We need the strip that marks the tail of a small radio-controlled rover, so that its driver can tell tail from nose across a room. It covers a slot in the round rear end of the shell.

Datum: the upright axis of that round end, z up from the floor, x pointing aft.

- Shell's outer face: radius 41.4 at z 55.5, widening downward at 0.8 degrees. The wall is 0.7 thick, in PP.
- Slot: 64 wide across the tail, 2.4 high, centred at z 46.5.
- Two 1.3 holes, parallel to x, at y ±13.5 and z 43.9.
- A propeller of radius 38 spins inside, on the same axis.
- Outside, stay within radius 43, so that the tyres meet a wall first.

The rover falls off walls, and the strip must stay on. 200,000 a year.

The strip has to hug a slightly conical wall, hide the slot and survive falls, with little room on either side. I mould it in red PP, the shell's own material, so the colour can't wear off.

It is 0.8 thick and follows the shell's taper, which puts its outside at radius 42.4. It spans 114 degrees and is 5.5 high, from z 42.8 to 48.3. That covers the slot by 2.8 at each end, 0.6 above and 2.5 below, where the two holes lie. The long outer edges are rounded by 0.4.

Two 1.2 pegs pass through the holes. Both run parallel to x, so they enter together and also leave the mould in one direction. Their ends are staked with heat into heads 1.9 across and 0.4 high, which overlap the holes by 0.3 all round and stay clear of the propeller. No screws or glue are needed. The model shows the strip after staking. The mould must make the pegs plain, 1.2 across and 1.8 long on their own axes from the strip's inner face, so that they pass the holes, which cross the wall at a slant, and 1.1 stands out inside the wall to form each head.

The model, in OpenSCAD:

```openscad
/*
Tail lens, drawn as it sits once staked to the shell. For the shape to mould, with plain pegs, set head_d to PEG_D.
*/

$fn = 96;

SHELL_R = 41.4;
SHELL_WALL = 0.7;
SHELL_DRAFT = 0.8;
SHELL_FOOT = 31;
SHOULDER_Z = 55.5;
LENS_ANGLE = 114;
LENS_Z = 42.8;
LENS_H = 5.5;
LENS_T = 0.8;
PEG_D = 1.2;
PEG_Y = 13.5;
PEG_Z = 43.9;
STAKE_D = 1.9;
STAKE_H = 0.4;

head_d = STAKE_D;

function shell_radius(z) = SHELL_R + (SHOULDER_Z - z) * tan(SHELL_DRAFT);

// Profile between two depths below the shell's outer face.
module shell_band(start, end, bottom = SHELL_FOOT, top = SHOULDER_Z) {
    polygon([
        [shell_radius(bottom) - end, bottom],
        [shell_radius(bottom) - start, bottom],
        [shell_radius(top) - start, top],
        [shell_radius(top) - end, top]
    ]);
}

// Sweep a profile through the lens angle, centred on +x.
module lens_sweep() {
    rotate([0, 0, -LENS_ANGLE / 2])
        rotate_extrude(angle = LENS_ANGLE, $fn = 360)
            children();
}

// Only the outer corners are rounded; the inner face stays sharp.
module lens_section() {
    intersection() {
        offset(r = LENS_T / 2, $fn = 48)
            offset(delta = -LENS_T / 2)
                shell_band(-LENS_T, LENS_T, LENS_Z, LENS_Z + LENS_H);
        shell_band(-2 * LENS_T, 0);
    }
}

// Two pegs along x, between two depths below the shell's outer face.
module lens_pegs(diameter, start, end) {
    intersection() {
        lens_sweep() shell_band(start, end);
        for (y = [-PEG_Y, PEG_Y])
            translate([0, y, PEG_Z])
                rotate([0, 90, 0])
                    cylinder(d = diameter, h = 2 * SHELL_R);
    }
}

union() {
    lens_sweep() lens_section();
    lens_pegs(PEG_D, -LENS_T / 2, SHELL_WALL + STAKE_H / 2);
    lens_pegs(head_d, SHELL_WALL, SHELL_WALL + STAKE_H * pow(STAKE_D / head_d, 2));
}
```
